A take-up gear in a dial indicator needs a light, steady torque, so that the teeth of the train always touch on the same side.

- Inner end: an arbor collar 3 mm across, with a 0.6 mm cross hole.
- Outer end: a fixed pin, 1.7 mm over its ridges, parallel to the arbor and 11.9 mm from its axis.
- Both ends are cemented.
- Level: the hole's axis is 0.9 mm in front of the bridge. A jewel flange stands 0.2 mm up from the bridge, and the gear begins at 1.6 mm.
- Another arbor, 1.5 mm thick, stands 11 mm from this one, about 80 degrees round from the pin.
- Torque: at least 0.08 N mm at rest, at most 0.3 N mm after a further 378 degrees.
- No coil may touch another.
- 200,000 a year; 0 to 40 C.

Over 378 degrees the torque may rise by only 0.2 N mm or so, which asks for a long, thin strip. Phosphor bronze, 0.1 × 0.5 mm, wound in seven turns with a tail, is about 220 mm long. Its rate is 110,000 × 4.17e-5 / 220 = 0.021 N mm per radian. Wound 270 degrees at assembly it gives 0.10 N mm, and 0.24 N mm at the end. The stress there is 6 × 0.24 / (0.5 × 0.1²) = 288 MPa, modest for spring-hard bronze.

The coils are 0.7 mm apart, turn to turn. The last turn stands further off, so that the coils stay apart as the spring winds. It reaches 8.4 mm from the axis, well short of the next arbor.

The inner end is a straight leg for the cross hole. The outer end runs out in an 8 mm straight tail to an open hook round the pin. At 0.5 mm wide, the strip clears the gear by 0.45 mm.

The model, in FreeCAD:

```python
"""Hairspring, drawn as it sits at rest, with its 270 degrees wound in: seven turns. Free, it has 6.25 turns.

Origin on the arbor's axis, level with the axis of the cross hole, 0.9 mm in front of the bridge; z points away from the bridge."""

import math

import FreeCAD as App
import Part
from FreeCAD import Vector

RUN = 0.03
HAIR_T = 0.1
HAIR_W = 0.5
HAIR_START, HAIR_KINK = 0.6, 0.3
HAIR_RADII = [2.4 + 0.35 * k for k in range(12)] + [7.5, 8]  # half turns; the last two stand off, so that no coils touch as it winds
HAIR_TAIL = 8
STUD_OVER = 1.7
HAIR_EYE_R = (STUD_OVER + RUN + HAIR_T) / 2


def spiral_run(start, kink, radii, tail, eye, offset):
    """From the arbor outward: a straight length, a kink, clockwise half turns, then the tail and its eye.

    The run is shifted by offset to the left of its direction of travel."""
    z = -HAIR_W / 2
    x, y = radii[0] - kink, -kink
    r_kink = kink + offset
    d = r_kink * math.sqrt(0.5)
    curves = [
        Part.LineSegment(Vector(start, offset, z), Vector(x, offset, z)),
        Part.Arc(Vector(x, offset, z), Vector(x + d, y + d, z), Vector(x + r_kink, y, z)),
    ]
    x += kink
    side = -1
    for r in radii:
        cx = x + side * r
        reach = side * (r + offset)
        curves.append(Part.Arc(Vector(cx - reach, y, z), Vector(cx, y + reach, z), Vector(cx + reach, y, z)))
        x += side * 2 * r
        side = -side
    curves.append(Part.LineSegment(Vector(x + offset, y, z), Vector(x + offset, y - tail, z)))
    y -= tail
    cx = x + eye
    r_eye = eye - offset
    curves.append(Part.Arc(Vector(cx - r_eye, y, z), Vector(cx, y - r_eye, z), Vector(cx + r_eye, y, z)))
    return curves


left = spiral_run(HAIR_START, HAIR_KINK, HAIR_RADII, HAIR_TAIL, HAIR_EYE_R, HAIR_T / 2)
right = spiral_run(HAIR_START, HAIR_KINK, HAIR_RADII, HAIR_TAIL, HAIR_EYE_R, -HAIR_T / 2)
outer_end = Part.LineSegment(left[-1].EndPoint, right[-1].EndPoint)
inner_end = Part.LineSegment(right[0].StartPoint, left[0].StartPoint)

outline = Part.Wire([c.toShape() for c in left + [outer_end] + right[::-1] + [inner_end]])
result = Part.Face(outline).extrude(Vector(0, 0, HAIR_W))
Part.show(result)
```
